Design the sheet for the stator of a two-phase stepping motor. The stack is 78 mm high and is also the motor's outer wall. Datum: the shaft axis.

- Rotor: 52.0 mm across, 50 teeth with tips 1.3 mm wide; 0.1 mm air gap.
- Eight coils, wound in place with 0.8 mm wire. Each coil side is 4.6 mm deep radially and 5.6 mm wide, with 0.55 mm for insulation against the iron.
- End castings: 85 mm square, with corner flutes whose walls lie 28 mm from the axis. Their 52.18 mm spigots centre in the bore.
- Four M5 tie screws at (37.5, 22) and its quarter turns.
- A 2.4 mm peg on an end insulator, at (20.5, 35.4).
- Field at 250 Hz under rated load.
- 6,000 motors a year.

The sheet must carry flux, centre the motor and form its outside. It is 0.5 mm M400-50A electrical steel, thin enough to limit eddy currents at 250 Hz. At over 900,000 a year a progressive die is the only sensible process.

Eight poles stand 45° apart, which is 6.25 rotor pitches, so neighbouring poles work a quarter pitch apart, as two phases need. Each has six 1.3 mm teeth. Their pitch is 7.1° against the rotor's 7.2°, so they don't all line up at once, which softens the detent. The 9 mm stem is wider than the 7.8 mm of tooth tips it feeds.

The slots reach 35.5 mm from the axis and leave 6.7 mm of yoke at the flats. Their mouths are 3 mm wide at the bore, to pass the winding needle. The bore is drawn at its finished 52.2 mm. The die punches it to 52.08 mm, which leaves 0.06 mm a side to hone off in the stack.

The outline stays 0.3 mm inside the 85 mm square all round. Tie holes of 5.5 mm and peg holes of 2.6 mm repeat at every quarter turn, so a stack has no wrong quarter.

The part in build123d (millimetres):

```python
"""Stator lamination."""

import math
from build123d import *

SHEET = 0.5  # thickness of all laminations
FRAME = 85
FLUTE = 28  # from the axis to the walls of the four corner flutes
FLUTE_R = 4
LOBE_R = 3.5
TIE = (37.5, 22)  # one tie screw; the others follow at quarter turns
TIE_HOLE = 5.5
STACK_INSET = 0.3
STATOR_BORE = 52.2
POLES = 8
POLE_ANGLES = [k * 360 / POLES for k in range(POLES)]
SLOT_ANGLE = 180 / POLES
POLE_TEETH, POLE_TOOTH_PITCH = 6, 7.1
TOOTH_W, TOOTH_DEPTH, TOOTH_ROOT_GAP = 1.3, 1.5, 1.1
POLE_W = 9
SHOE_BACK, SHOE_TIP = 29.8, 28.4  # from the axis to the back of a pole shoe, at the stem and at its tips
YOKE = 35.5  # from the axis to the back of the slots
SLOT_R = 1
CLOCK_PEG, CLOCK_FACE, CLOCK_HOLE = (39.5, 10.5), 45, 2.6  # a peg on an ear of the rear former finds a hole in the stack


def tan(angle):
    return math.tan(math.radians(angle))


def polar(radius, angle):
    return radius * math.cos(math.radians(angle)), radius * math.sin(math.radians(angle))


def turned(point, angle):
    """A point, with its corner radius if it has one, turned about the origin."""
    c, s = polar(1, angle)
    return (c * point[0] - s * point[1], s * point[0] + c * point[1], *point[2:])


def quarters(*points):
    return [turned(p, a) for a in (0, 90, 180, 270) for p in points]


def outline(corners, plane=Plane.XY):
    """A sketch through corners (x, y) or (x, y, radius)."""
    with BuildSketch(plane) as sketch:
        Polygon(*[c[:2] for c in corners], align=None)
        for radius in sorted({c[2] for c in corners if len(c) > 2}):
            spots = [Vector(c[:2]) for c in corners if c[2:] == (radius,)]
            fillet([v for v in sketch.vertices() if any((Vector(v) - p).length < 1e-6 for p in spots)], radius)
    return sketch.sketch


def body_corners(inset):
    """The fluted square, moved inward by inset."""
    half, wall, lobe = FRAME / 2 - inset, FLUTE - inset, LOBE_R - inset
    return quarters((half, wall, lobe), (wall, wall, FLUTE_R + inset), (wall, half, lobe))


def tooth_gap(radius, pitch, depth):
    """The gap between two teeth, on the x axis; depth is positive in a bore and negative on a rotor."""
    mouth, root = radius * math.radians(pitch) / 2 - TOOTH_W / 2, TOOTH_ROOT_GAP / 2
    lead = mouth + (mouth - root) / 2
    return [(radius - depth / 2, -lead), (radius + depth, -root, 0.3), (radius + depth, root, 0.3), (radius - depth / 2, lead)]


def stator_gaps():
    gap = tooth_gap(STATOR_BORE / 2, POLE_TOOTH_PITCH, TOOTH_DEPTH)
    return [[turned(c, pole + (k + 1 - POLE_TEETH / 2) * POLE_TOOTH_PITCH) for c in gap] for pole in POLE_ANGLES for k in range(POLE_TEETH - 1)]


def slot_wall():
    """The wall of the slot that follows the pole on the x axis, from one shoe's tip to the other's."""
    shoe = (POLE_TEETH - 1) / 2 * POLE_TOOTH_PITCH + math.degrees(TOOTH_W / STATOR_BORE)
    side = [(*polar(SHOE_TIP, shoe), 0.3), (SHOE_BACK, POLE_W / 2, SLOT_R), (YOKE, POLE_W / 2, SLOT_R)]
    return [*side, (YOKE, YOKE * tan(SLOT_ANGLE), SLOT_R), *[turned((x, -y, r), 2 * SLOT_ANGLE) for x, y, r in reversed(side)]]


def stator_slots():
    wall = slot_wall()
    inward = (STATOR_BORE / 2 - 1) / SHOE_TIP
    slot = [(wall[0][0] * inward, wall[0][1] * inward), *wall, (wall[-1][0] * inward, wall[-1][1] * inward)]
    return [[turned(c, pole) for c in slot] for pole in POLE_ANGLES]


def clock_holes():
    return quarters(turned(CLOCK_PEG, CLOCK_FACE))


# Honing and grinding break the ends of the stack's bore and of the rotor by 0.3; all sheets are drawn alike
with BuildPart() as sheet:
    with BuildSketch():
        add(outline(body_corners(STACK_INSET)))
        Circle(STATOR_BORE / 2, mode=Mode.SUBTRACT)
        add([outline(corners) for corners in stator_slots() + stator_gaps()], mode=Mode.SUBTRACT)
        with Locations(*quarters(TIE)):
            Circle(TIE_HOLE / 2, mode=Mode.SUBTRACT)
        with Locations(*clock_holes()):
            Circle(CLOCK_HOLE / 2, mode=Mode.SUBTRACT)
    extrude(amount=SHEET)

result = sheet.part
```
